The skid of a compressor package needs a crosswise member, used at four places along its length, that ties its two side beams together and carries a 5 mm steel deck. Measured from the skid's near outer face and from the ground, the side beams' outer faces lie at 0 and 1,650 mm; each is a channel 120 mm high and 50 mm wide that opens inward, with 5 mm web and flanges, and the deck lies on top at 120 mm. At the worst place one side of the compressor's cabinet presses on the deck with an estimated 3,400 N, spread from 360 to 1,640 mm from the near face; at another two feet of air receivers press with an estimated 850 N each, 689 and 951 mm from that face; the skid stands in a dusty workshop, and 800 members are needed a year.

The cabinet's weight and a firm tie between the side beams decide this part. I saw it from S235 channel, 120 x 50 mm with 5 mm walls, so that its top lies level with the side beams under the deck. Paint follows after welding.

At 1,640 mm long, its web meets the webs of both side beams and can be welded to them. Its flanges would strike theirs, so they are milled away over the last 45.4 mm. The tongue that remains is 109.2 mm high and enters the 110 mm between the side beam's flanges, with 0.4 mm to spare above and below.

Channel with even 5 mm walls is cold-formed, and its inside corners are rounded to 5 mm or more, which the program leaves out. A tongue with square corners would strike them about 3 mm short of each web, so all four corners are bevelled by 8 mm. That clears a radius of up to 8 mm, and leaves 93.2 mm of the tongue's end to weld to the web.

Under the receivers' feet, bending is 850 N x 684 mm = 0.58 kNm. The cabinet bends its member more, if its own frame is given no share. The near side beam then takes 1,337 N, and bending peaks 858 mm from its web, with 503 mm of the load on the way: 1,337 N x (858 - 503 / 2) mm = 0.81 kNm. Over a section modulus of 36,800 mm³ that gives 22 MPa. The far side beam takes 2,063 N, and at the root of the tongue there it is 2,063 x 45 / 9,900 = 9 MPa. S235 yields at 235 MPa.

CAD program (OpenSCAD, mm):

```openscad
// Cross beam. The origin lies midway between the side beams, 825 mm from the
// skid's near face, and at half height, 60 mm above the ground; z points up.

$fn = 96;

SKID_W = 1650;
DECK_Z = 125;
DECK_T = 5;
BEAM_H = DECK_Z - DECK_T;  // channel section
BEAM_W = 50;
BEAM_T = 5;
WELD_GAP = 0.4;
BEVEL = 8;  // clears the rounded inside corners of the side beams
eps = 0.01;

// Along y, with its back on x = 0.
module channel(length) {
    difference() {
        translate([0, -length / 2, -BEAM_H / 2])
            cube([BEAM_W, length, BEAM_H]);
        translate([BEAM_T, -length / 2 - eps, -BEAM_H / 2 + BEAM_T])
            cube([BEAM_W - BEAM_T + eps, length + 2 * eps, BEAM_H - 2 * BEAM_T]);
    }
}

module cross_beam() {
    difference() {
        channel(SKID_W - 2 * BEAM_T);
        // coped to enter the side beams
        for (y = [-SKID_W / 2, SKID_W / 2], z = [-BEAM_H / 2, BEAM_H / 2])
            translate([BEAM_W / 2, y, z]) {
                cube([BEAM_W + 2 * eps, 2 * (BEAM_W + WELD_GAP), 2 * (BEAM_T + WELD_GAP)], center = true);
                // bevels the tongue's corner
                rotate([45, 0, 0])
                    cube([BEAM_W + 2 * eps, sqrt(2) * (2 * BEAM_T + WELD_GAP + BEVEL), sqrt(2) * (2 * BEAM_T + WELD_GAP + BEVEL)], center = true);
            }
    }
}

cross_beam();
```
